Line is wound on this drum, the core of a reel that is also used for storage. Datum: the middle of the drum on its axis.

- Outside diameter 300 mm; the clear winding width runs from −100 to 100 mm.
- Spokes of 18 mm tube meet it at ±110 mm, eight at each end, both inside and outside at the same angles. Their bores are closed at the hub, and the outer ones breathe through the flange.
- The flange rings reach to ±120 mm.
- The line's start, up to 15 mm thick, must pass inside close to one flange, to be tied to a spoke there.
- Load: three layers of 25 turns, each turn at 1,270 N.
- 200 a year.

The layers squeeze the drum with 75 x 1,270 N = 95 kN. I choose a closed ring of 5 mm S355. Over the 200 mm wound width, less the 18 mm taken by the slot, the mean stress is 105 MPa. That leaves a factor of three for the local rise at slot and seam.

The plate is laser-cut flat with all its openings, rolled and welded along one seam. It is 240 mm wide, level with the flange rings, so the spokes land on it with their full diameter.

The slot for the line's start is 30 mm round the drum and 18 mm along it, and begins 3 mm from the clear width's edge. It lies opposite the seam, and both fall between spokes.

Sixteen 5 mm holes, one under each pair of spokes, join the inner tube to the outer one, so that welding heat can't trap air.

The model, in CadQuery:

```python
"""Drum shell. Rolled plate, its seam toward -x welded and dressed; the spokes are welded to both its ends."""

import cadquery as cq

DRUM_D = 300
CLEAR_W = 200
RIM_D = 20
SPOKES = 8
SPOKE_PITCH = 360 / SPOKES
SPOKE_TURNS = [SPOKE_PITCH * (k + 0.5) for k in range(SPOKES)]  # half a pitch round, so that slot and seam lie between the spokes
INBOARD_Y = 150
OUTBOARD_Y = INBOARD_Y + CLEAR_W + RIM_D
DRUM_T = 5
DRUM_L, DRUM_Y = CLEAR_W + 2 * RIM_D, (INBOARD_Y + OUTBOARD_Y) / 2
DRUM_VENT_D, DRUM_VENT_ZS = DRUM_T, (INBOARD_Y - DRUM_Y, OUTBOARD_Y - DRUM_Y)  # between each inner spoke and its outer one
START_SLOT, START_SLOT_Z = (30, 18), 12 - CLEAR_W / 2  # the line's start goes through it and is tied round an inner spoke


shell = (
    cq.Workplane("XY")
    .circle(DRUM_D / 2)
    .circle(DRUM_D / 2 - DRUM_T)
    .extrude(DRUM_L / 2, both=True)
)

vents = (
    cq.Workplane("YZ")
    .pushPoints([(0, z) for z in DRUM_VENT_ZS])
    .circle(DRUM_VENT_D / 2)
    .extrude(DRUM_D)
)
for turn in SPOKE_TURNS:
    shell = shell.cut(vents.rotate((0, 0, 0), (0, 0, 1), turn))

start_slot = (
    cq.Workplane("YZ")
    .center(0, START_SLOT_Z)
    .slot2D(*START_SLOT)
    .extrude(DRUM_D)
)
shell = shell.cut(start_slot)

result = shell
```
